Between a narrow post and a wide linear module of a gantry robot sits the piece wanted here. Datum: the middle of the post's top; x square to the post's wide face, y along the module.

- Post: 30 mm in x, 100 mm in y. M6 threads at x 8, y ±35; 4 mm dowel hole at x 0, y 31.
- Module: flat underside 96 mm wide, centred on the post, with an 8 mm aluminium floor. It must come off without disturbing the post.
- Module's underside: at most 12 mm above the post.
- A cable tray hangs on the side at x 48: two M4 at y ±25.
- Loads: 300 N down; 1 kN along y when the carriage hits its end stop.
- 480 a year.

The module is 66 mm wider than the post, so a plate has to carry it on both sides. I mill it from 6061-T6: flat faces, accurate holes and no tooling.

It is 96 x 112 x 10 mm, as wide as the module and a little longer than the post. Two M6 screws go down into the post, their heads sunk 6.5 mm so the module sits flat.

The module is held from below by four M5 screws at x ±35, y ±45. These holes lie 20 mm outside the post's faces, so a key reaches them and the module lifts off while the plate stays put. Their counterbores leave 4.5 mm under the heads; an M5 x 12 then enters the 8 mm floor by 7.5 mm.

A reamed 4 mm hole takes the locating dowel. Two M4 threads, 10 mm deep in the edge, carry the tray.

CAD program (build123d, mm):

```python
"""Column cap. Here x counts from the post's wide face, not its middle: 15 mm more than in the brief."""

from build123d import *

UP = (0, 0, 1)
DOWN = (0, 0, -1)
RIGHT = (1, 0, 0)
CUT = Mode.SUBTRACT


def pm(half, middle=0):
    return (middle - half, middle + half)


def grid(first, second):
    return [(a, b) for a in first for b in second]


PITCH = {3: 0.5, 4: 0.7, 5: 0.8, 6: 1, 8: 1.25, 16: 2}
CLEAR = {3: 3.4, 4: 4.5, 5: 5.5, 6: 6.6, 8: 9}
COUNTERBORE = {3: 6.5, 4: 8, 5: 10, 6: 11, 8: 15}
PRESS, SLIP = [{d: round(d + fit, 2) for d in (3, 4, 6)} for fit in pm(0.02)]  # reamed for ISO 2338 m6 dowels
COLUMN_T = 30
COLUMN_SLOT = 35
COLUMN_TOP_HOLES = grid((23,), pm(COLUMN_SLOT))
CAP_DOWEL = (COLUMN_T / 2, 31)
CAP_L, CAP_T, CAP_HOLES, CAP_TRAY_HOLES = 112, 10, grid(pm(35), pm(45)), grid(pm(25), (5,))
BODY_W = 96


def about(centre, points):
    return [(centre[0] + a, centre[1] + b) for a, b in points]


def on(way, level, points=((0, 0),)):
    """Places on the face that looks along way at that level; points give the two other coordinates."""
    k = [abs(v) for v in way].index(1)
    return [Location(Plane((*p[:k], level, *p[k:]), z_dir=way)) for p in points]


def patch(us, vs, radius=0, mode=Mode.ADD):
    """A rectangle in the open sketch, between those limits."""
    with Locations((sum(us) / 2, sum(vs) / 2)):
        if radius:
            RectangleRounded(abs(us[1] - us[0]), abs(vs[1] - vs[0]), radius, mode=mode)
        else:
            Rectangle(abs(us[1] - us[0]), abs(vs[1] - vs[0]), mode=mode)


def drill(spots, d, depth):
    with Locations(*spots):
        Cylinder(d / 2, depth, align=(Align.CENTER, Align.CENTER, Align.MAX), mode=CUT)


def tap(spots, size, depth):
    """A blind thread, drilled three pitches deeper."""
    drill(spots, size, depth)
    drill(spots, size - PITCH[size], depth + 3 * PITCH[size])


def counterbore(spots, size, through):
    drill(spots, CLEAR[size], through)
    drill(spots, COUNTERBORE[size], size + 0.5)


with BuildPart() as cap:
    with BuildSketch():
        patch(pm(BODY_W / 2, COLUMN_T / 2), pm(CAP_L / 2), 1)
    extrude(amount=CAP_T)
    counterbore(on(UP, CAP_T, COLUMN_TOP_HOLES), 6, CAP_T)
    drill(on(UP, CAP_T, [CAP_DOWEL]), PRESS[4], CAP_T)
    counterbore(on(DOWN, 0, about((COLUMN_T / 2, 0), CAP_HOLES)), 5, CAP_T)
    tap(on(RIGHT, (COLUMN_T + BODY_W) / 2, CAP_TRAY_HOLES), 4, 10)

result = cap.part
```
